This piece passes the pull of an exoskeleton's ankle spring from the left leg's outer tube to the front of the shin. Taking the tube's axis at the middle of its clamp collar as datum, the collar offers a flat face 31 mm inboard with M4 threads 13 mm behind and 14 mm ahead; the shin, with its 8 mm pad, is a 40 mm radius centred 74 mm inboard and 21 mm ahead, held by a 25 mm wide strap centred 76 mm below; and two wire clamps stand outboard of the face, from 6 to 26 mm above and below, the lower with M4 screws level with the axis and 14 mm ahead, 16 mm down, which a key must reach. The shin pushes forward with 85 N at each step and 115 N at the ankle's stop, indoors, and two pieces are made a year.

The load enters on a curve and leaves on a flat face, so one sheet of 5052-H32, laser-cut and then rolled at one end, joins them without a seam.

The thickness comes from the band just past its root, where it is 25 mm wide and the push acts about 40 mm to the side. If the strap helped nothing, 115 N x 39.5 mm / 37.5 mm³ = 121 MPa in 3 mm sheet, and about 90 MPa at each step. In 2 mm it would be 272 MPa, above the 193 MPa yield.

The band goes 150 degrees round the shin. Where it leaves the 27 mm wide arm the corner has a 15 mm radius, since it flexes at every step. The head widens to 45 mm to cover the clamps, and two 5 mm holes let a key through to the lower one.

Three corners beside the leg, two at the band's free end and one at the arm's lower rear, could cut skin or strap if they were square, so they are rounded to 6 mm like those of the head. All edges are deburred, since the band's lower one reaches 2.5 mm below the shin's pad.

The part in build123d (millimetres):

```python
"""Left shin plate, drawn as a right one and mirrored at the end.

The origin is on the tube's axis at the knee joint, 106 mm above the middle of the collar; y points ahead and z up, and x points outboard until the mirroring, then inboard.
"""

import functools
from collections import namedtuple
from math import asin, atan2, cos, degrees, dist, radians, sin
from build123d import *

CLEAR = {3: 3.4, 4: 4.5, 5: 5.5}
LUG_LEN = 100
GRIP_LEN = 20
GRIP_SCREWS = 14
GRIP_WIRES = 2.6
COLLAR_H = 12
COLLAR_FACE = -31
COLLAR_LOBE = (-24, 19)
ANCHORS = {"hamstring": (-18, -20), "kneecap": (-23, 8)}  # the collar's two wire holes, by x and y; both grips stay outboard of its face
LANE_D = 30
CUFF_AT = (-74, -69, -182)
SHIN_PLATE_T = 3
SHIN_ARM = -8
SHIN_HEAD = (-26, -76, -114, -140)
SHIN_SCREWS = (-13, 14)
GRIP_KEY_HOLE = 5
SHIN_ROOT_R = 15  # between arm and band, which flex at every step
SHIN_CORNER_R = 6  # on every outer corner, as skin and strap lie beside them; all edges are deburred too
Band = namedtuple("Band", "circles lead tail thick width")


def tangent(a, b):
    """The heading of the straight from circle a to circle b."""
    return degrees(atan2(b[1] - a[1], b[0] - a[0]) + asin((a[2] - b[2]) / dist(a[:2], b[:2])))


def loop(circles, thick, width):
    """A hook-and-loop strap that closes on itself between its last circle and its first."""
    (x, y, r), first = circles[-1], circles[0]
    heading, lap = tangent((x, y, r - thick - 0.2), first), 0.8 * dist((x, y), first[:2])
    return Band(circles, (heading, lap), (heading, lap), thick, width)


def polar(r, angle):
    return r * cos(radians(angle)), r * sin(radians(angle))


CALF = (CUFF_AT[0], -11.5, 43)
SHIN = (CUFF_AT[0], 21, 43)
UPPER_STRAP = loop([(*CUFF_AT[:2], LANE_D / 2), CALF, SHIN, (CALF[0], CALF[1] + 1, CALF[2])], 1.5, 25)
SHIN_BAND = Band([(*SHIN[:2], SHIN[2] - SHIN_PLATE_T)], (90, SHIN[1] - SHIN_ARM), (240, 1), SHIN_PLATE_T, UPPER_STRAP.width)
X = Vector(1, 0, 0)


def side_of(place, y, z):
    at = (place * Pos(0, y, z)).position
    return at.Y, at.Z


def course(band):
    """The bends of a band: (circle, heading in, heading out)."""
    headings = [band.lead[0], *(tangent(a, b) for a, b in zip(band.circles, band.circles[1:])), band.tail[0]]
    return [(c, a, a + (b - a) % 360) for c, a, b in zip(band.circles, headings, headings[1:])]


def on_band(circle, heading, out):
    return Vector(circle[:2]) + Vector(polar(circle[2] + out, heading - 90))


def band_ends(band, out):
    return (on_band(band.circles[0], band.lead[0], out) - Vector(polar(band.lead[1], band.lead[0])),
            on_band(band.circles[-1], band.tail[0], out) + Vector(polar(band.tail[1], band.tail[0])))


def plain_band(band):
    """Extrudes a band about z = 0."""
    with BuildPart() as p:
        with BuildSketch():
            with BuildLine():
                for out in (0, band.thick):
                    here, end = band_ends(band, out)
                    for circle, a, b in course(band):
                        Line(here, on_band(circle, a, out))
                        here = ThreePointArc(*(on_band(circle, h, out) for h in (a, (a + b) / 2, b))) @ 1
                    Line(here, end)
                for inner, outer in zip(band_ends(band, 0), band_ends(band, band.thick)):
                    Line(inner, outer)
            make_face()
        extrude(amount=band.width / 2, both=True)
    return p.part


COLLAR_Z = -LUG_LEN - COLLAR_H / 2
COLLAR = Pos(0, 0, COLLAR_Z)
KNEECAP_GRIP = Pos(*ANCHORS["kneecap"], -(COLLAR_H + GRIP_LEN) / 2) * Rot(0, 0, -90)
SHIN_PLATE_HOLES = {CLEAR[4]: [(y, COLLAR_Z) for y in SHIN_SCREWS],
                    GRIP_KEY_HOLE: [side_of(COLLAR * KNEECAP_GRIP * Pos((GRIP_WIRES + s * GRIP_SCREWS) / 2, 0, 0), 0, 0) for s in (1, -1)]}


def shin_arm():
    """The shin plate's flat part, by y and z on the shank."""
    (back, top, shoulder, neck), front, foot = SHIN_HEAD, COLLAR_LOBE[1], CUFF_AT[2] - SHIN_BAND.width / 2
    with BuildSketch() as arm:
        Polygon((SHIN_ARM, foot), (front, foot), (front, top), (back, top), (back, shoulder), (SHIN_ARM, neck), align=None)
        fillet(arm.vertices().filter_by(lambda v: v.Y > foot), SHIN_CORNER_R)
        for d, places in SHIN_PLATE_HOLES.items():
            with Locations(*places):
                Circle(d / 2, mode=Mode.SUBTRACT)
    return arm.sketch


@functools.cache
def make_shin_plate():
    """Its band lies round the shin, under the upper strap."""
    with BuildPart() as p:
        add(Pos(0, 0, CUFF_AT[2] + SHIN_ROOT_R / 2) * plain_band(SHIN_BAND._replace(width=SHIN_BAND.width + SHIN_ROOT_R)))
        with BuildSketch(Plane.YZ.offset(SHIN[0])):
            with Locations((COLLAR_LOBE[1], CUFF_AT[2] + SHIN_BAND.width / 2)):
                RectangleRounded(2 * SHIN[2], 2 * SHIN[2], SHIN_ROOT_R, align=Align.MIN)
        extrude(amount=2 * SHIN[2], both=True, mode=Mode.SUBTRACT)
        # The band's free end, seen square to the sheet
        heading, tip = SHIN_BAND.tail[0], band_ends(SHIN_BAND, 0)[1] + Vector(0, 0, CUFF_AT[2])
        with BuildSketch(Plane(tip, x_dir=Vector(polar(1, heading)), z_dir=Vector(polar(1, heading - 90)))):
            Rectangle(4 * SHIN_CORNER_R, 2 * SHIN_BAND.width)
            RectangleRounded(4 * SHIN_CORNER_R, SHIN_BAND.width, SHIN_CORNER_R, align=(Align.MAX, Align.CENTER), mode=Mode.SUBTRACT)
        extrude(amount=2 * SHIN_PLATE_T, both=True, mode=Mode.SUBTRACT)
        extrude(Plane.YZ.offset(COLLAR_FACE) * shin_arm(), SHIN_PLATE_T, dir=-X)
        fillet(p.edges().filter_by(Axis.X).sort_by(Axis.Z)[0], SHIN_CORNER_R)  # the arm's lower rear corner
    return p.part


shape = make_shin_plate()

with BuildPart() as p:
    add(shape.mirror(Plane.YZ))

result = p.part
```
